Encloses the 230 V wiring on one side of a bench pump and carries its inlet and switch. Datum: shaft axis and crankcase mid-length, +y toward the motor.

- The crankcase wall stands 30 mm from the axis; a capacitor on it reaches 48 mm, between y = −44 and −6, and from the axis to 28 mm above it.
- Long edges: they lie in grooves 2.2 mm wide, 38 to 40.2 mm from the axis, that end 50 mm above and below it.
- Front: closes a notch in the end plate, at y = −71 to −66. The notch is open outward and ends 50 mm above and below the axis. Its floor stands 32.5 mm from the axis, and between 33 mm above and 33 mm below it curves in to 25.5 mm.
- Rear: one M4 thread at y = 73.5, in a flange of 59.5 mm radius.
- Snap-in C14 inlet: cut-out 31.2 × 27.7 mm at y = 41, 17 mm deep behind the panel. Switch: 12.9 × 19.2 mm at y = 9, 14 mm deep. Both sit 13 mm below the axis, in a 2 mm panel.
- Nothing may stand more than 80 mm from the axis.
- 3,000 a year, at up to 40 °C ambient.

Live parts sit right behind this cover, so it is moulded in flame-retardant, insulating PC-ABS. A 2 mm wall suits both the moulding and the snap-in catches.

The inlet's body needs 17 mm and its wires need room to bend. I therefore raise a flat panel to 72 mm from the axis: the inlet then ends at 55 mm, 25 mm clear of the crankcase. The panel measures about 68 × 36 mm, enough for both cut-outs, and its sides have 3° of draft. Around it the cover swells to a 61.5 mm radius, which clears the capacitor and lies on the motor flange.

The long edges are flat strips, 99 mm apart over their outsides, that lie in the grooves. With them and the front lip in the end plate's notch, a single M4 screw at the motor end holds the cover, and it can't be lifted off without a tool.

The model, in build123d:

```python
"""Mains cover."""

from math import cos, radians, sin, sqrt
from build123d import *

CORE_DRAFT = 3
WALL = 2
CLEAR = {4: 4.5, 5: 5.5, 6: 6.6}
CASE_X = 40
CASE_Z = 53
EAR = 3
PLATE_X, PLATE_WAIST, PLATE_ARC = 32.5, 25.5, 33
COVER_Y = 71
SIDE_R, SIDE_END, SIDE_SCREW_Y, CREASE_Y = 61.5, 78.6, 73.5, -40
NOSE = (-62, 51), (-51, 58)  # (y, x) on the crown
PAD_ANGLE = 27
PAD_R = 62.3
PAD_Y = 19.5
LABEL_L = 108
LABEL_W = 28
LABEL_TIP = 10
PAD = Plane(origin=(PAD_R * cos(radians(PAD_ANGLE)), PAD_Y, PAD_R * sin(radians(PAD_ANGLE))), x_dir=(0, 1, 0),
            z_dir=(cos(radians(PAD_ANGLE)), 0, sin(radians(PAD_ANGLE))))
PANEL_X, PANEL_Y, PANEL_Z, PANEL_L, PANEL_W = 72, 28, -13, 68, 36
INLET_Y, INLET_CUT, SWITCH_Y, SWITCH_CUT = 41, (31.2, 27.7), 9, (12.9, 19.2)  # IEC 60320 C14 inlet and rocker
CUT = Mode.SUBTRACT


def outline(points, mode=Mode.ADD):
    """A polygon in the open sketch; a third number rounds that corner."""
    with BuildSketch() as s:
        with BuildLine():
            Polyline([p[:2] for p in points], close=True)
        make_face()
        for p in points:
            if len(p) > 2 and p[2]:
                fillet(s.vertices().sort_by_distance((*p[:2], 0))[0], p[2])
    face = s.face()
    add(face if face.normal_at().Z > 0 else -face, mode=mode)


def waist(gap=0):
    """The notch in each side of the end plate, which a side cover's lip fills."""
    x, z = PLATE_X + gap, CASE_Z - EAR - gap
    with BuildSketch() as s:
        with BuildLine():
            Polyline((x, -PLATE_ARC), (x, -z), (CASE_X, -z), (CASE_X, z), (x, z), (x, PLATE_ARC))
            ThreePointArc((x, PLATE_ARC), (PLATE_WAIST + gap, 0), (x, -PLATE_ARC))
        make_face()
    return s.sketch


def label_outline(margin=0):
    with BuildSketch() as s:
        Rectangle(LABEL_L + 2 * margin, LABEL_W + 2 * margin)
        chamfer(s.vertices(), LABEL_TIP + margin / 2)
    return s.sketch


def bulge(inset, panel):
    """The swell of a side cover, or with an inset the room under it."""
    r, chord = SIDE_R - inset, CASE_X - 1 - inset
    half = sqrt(r * r - chord * chord)
    with BuildPart() as p:
        for y, crown in (1.5 * inset - COVER_Y, CASE_X - 0.5), *[(y, x - 1.2 * inset) for y, x in NOSE], (CREASE_Y, r):
            with BuildSketch(Plane.XZ.offset(-y)) as s:
                with BuildLine():
                    ThreePointArc((chord, -half), (crown, 0), (chord, half))
                    Line((chord, half), (chord, -half))
                make_face()
        loft()
        extrude(s.sketch, SIDE_END + 30 - CREASE_Y, dir=(0, 1, 0))
        for depth in 0, 5:
            with BuildSketch(PAD.offset(-inset - depth)):
                add(label_outline(1 + depth - inset / 2))
        loft()
        if panel:
            with BuildSketch(Plane.YZ.offset(CASE_X + 5)), Locations((PANEL_Y, PANEL_Z)):
                RectangleRounded(PANEL_L + 3 - 2 * inset, PANEL_W + 3 - 2 * inset, 5 - inset)
            extrude(amount=PANEL_X - inset - CASE_X - 5, taper=CORE_DRAFT)
    return p.part


def make_side_cover(panel=False):
    with BuildPart() as p:
        with Locations((CASE_X, -COVER_Y, 0)):  # its long edges lie in the grooves above and below
            Box(WALL, 2 * COVER_Y, 2 * (CASE_Z - EAR - 0.5), align=(Align.MAX, Align.MIN, Align.CENTER))
        add(bulge(0, panel))
        add(bulge(WALL, panel), mode=CUT)
        extrude(Plane.XZ.offset(COVER_Y) * waist(0.5), 2.8, dir=(0, 1, 0))
        with BuildSketch():  # draft on the lip and on the motor end
            outline([(20, 0.3 - COVER_Y), (CASE_X - WALL, -COVER_Y), (80, -COVER_Y), (80, SIDE_END - 0.7), (CASE_X - WALL, SIDE_END),
                     (CASE_X - WALL, 2.8 - COVER_Y), (20, 2.5 - COVER_Y)])
        extrude(amount=CASE_Z, both=True, mode=Mode.INTERSECT)
        with BuildSketch(Plane.YZ.offset(CASE_X)):
            with Locations((SIDE_SCREW_Y, 0)):
                Circle(CLEAR[4] / 2)
            for y, size in [(INLET_Y, INLET_CUT), (SWITCH_Y, SWITCH_CUT)] if panel else []:
                with Locations((y, PANEL_Z)):
                    Rectangle(*size)
        extrude(amount=PANEL_X, mode=CUT)
    return p.part


with BuildPart() as p:
    add(make_side_cover(panel=True).mirror(Plane.YZ))

result = p.part
```
